Behind the tinted visor of a toy robot stand two red lamps, and this part keeps each eye's light to itself and hides the circuit board. From the board's front face and the ear axis, the lamps are at (±8, 3), 3 mm across with a flange 3.8 mm across and 1 mm high, and their tips reach 5.2 mm forward; the lens in front of the lamps is 9 mm forward at the nearest. Two 2 mm screws at (±7, −12) come through the board into bosses 3.6 mm across that end 2.5 mm in front of it; 100,000 are made a year, and it carries only the grip of those screws.

The two screws that hold the board can hold this part too, so it needs no fixings of its own. It is moulded in black ABS, which stops the light, as a 1 mm plate with two short posts. The posts are 1.5 mm long, which fills the 2.5 mm between board and bosses and lifts the plate clear of the lamp flanges.

Round each lamp stands a tube 5.5 mm long. It ends 7 mm in front of the board: 1.8 mm past the lamp's tip, so the lamps do not shine sideways at each other, and 2 mm short of the lens. The bore starts at 4.4 mm, which clears the 3.8 mm flange, and opens forward by 1 degree while the outside narrows. Both then leave a plain two-part mould.

The part in build123d (millimetres):

```python
"""Baffle. z = 0 is the back of the plate, 1.5 mm in front of the board's front face, and +z is forward; x and y are from the middle of the ear axis."""

import math
from build123d import *

DRAFT = 1.5
FAR = 30  # where a post ends if no end is given; all posts here have theirs
SCREW_CLEAR = 2.3
SCREW_BOSS = 4
BOARD_SCREWS = ((7, -12), (-7, -12))
EYES = ((8, 3), (-8, 3))
BAFFLE = ((0, 9), (14, 9, 3), (16, 0, 3), (9.6, -15, 2), (0, -15))
BAFFLE_T, BAFFLE_OFF, EYE_BORE, EYE_TUBE, EYE_TUBE_L = 1, 1.5, 4.4, 6.6, 5.5


def tan(degrees):
    return math.tan(math.radians(degrees))


def flipped(points):
    return tuple((-p[0], *p[1:]) for p in points)


def whole(half):
    """A symmetric outline from its right half."""
    return [p for p in (*half, *flipped([p for p in half[::-1] if p[0]])) if p[0] or len(p) > 2 or p[1] not in (half[1][1], half[-2][1])]


def outline(points, grow=0.0):
    """A face through points (x, y) or (x, y, corner radius), grown all round."""
    corners = [Vector(p[:2]) for p in points]
    runs = list(zip(corners[-1:] + corners, corners, corners[1:] + corners[:1]))
    sense = math.copysign(1, sum(a.cross(b).Z for a, b, _ in runs))
    moved, radii = [], []
    for (a, b, c), p in zip(runs, points):
        n, m = (way.normalized().rotate(Axis.Z, -90 * sense) for way in (b - a, c - b))
        moved.append(b + (n + m) * (grow / (1 + n.dot(m))))
        radii.append(p[2] + grow * math.copysign(1, n.cross(m).Z * sense) if len(p) > 2 else 0)
    face = Face(Wire.make_polygon(moved if sense > 0 else moved[::-1]))
    for corner, radius in zip(moved, radii):
        if radius > 0.05:
            face = face.fillet_2d(radius, [face.vertices().sort_by_distance(corner)[0]])
    return face


def turned(profile, at=Plane.XY):
    """A round solid about the z of a plane, from its profile (radius, height)."""
    ends = [(0, p[1]) for p in (profile[-1], profile[0]) if p[0]]
    return at.location * Solid.revolve(Face(Wire.make_polygon([(r, 0, h) for r, h in (*profile, *ends)])), 360, Axis.Z)


class Post(BasePartObject):
    """A boss, pin or hole along z: d across at z0, and widening by its draft toward z1."""

    def __init__(self, d, z0, z1=FAR, draft=DRAFT, mode=Mode.ADD):
        super().__init__(turned(((d / 2, z0), (d / 2 + abs(z1 - z0) * tan(draft), z1))), mode=mode)


with BuildPart() as baffle:
    extrude(outline(whole(BAFFLE)), BAFFLE_T)
    with Locations(*BOARD_SCREWS):
        Post(SCREW_BOSS + 0.4, -BAFFLE_OFF, 0)
        Post(SCREW_CLEAR, -BAFFLE_OFF, BAFFLE_T, draft=0, mode=Mode.SUBTRACT)
    with Locations(*EYES):
        Post(EYE_TUBE, EYE_TUBE_L, 0, draft=1)
        Post(EYE_BORE, 0, EYE_TUBE_L, draft=1, mode=Mode.SUBTRACT)

result = baffle.part
```
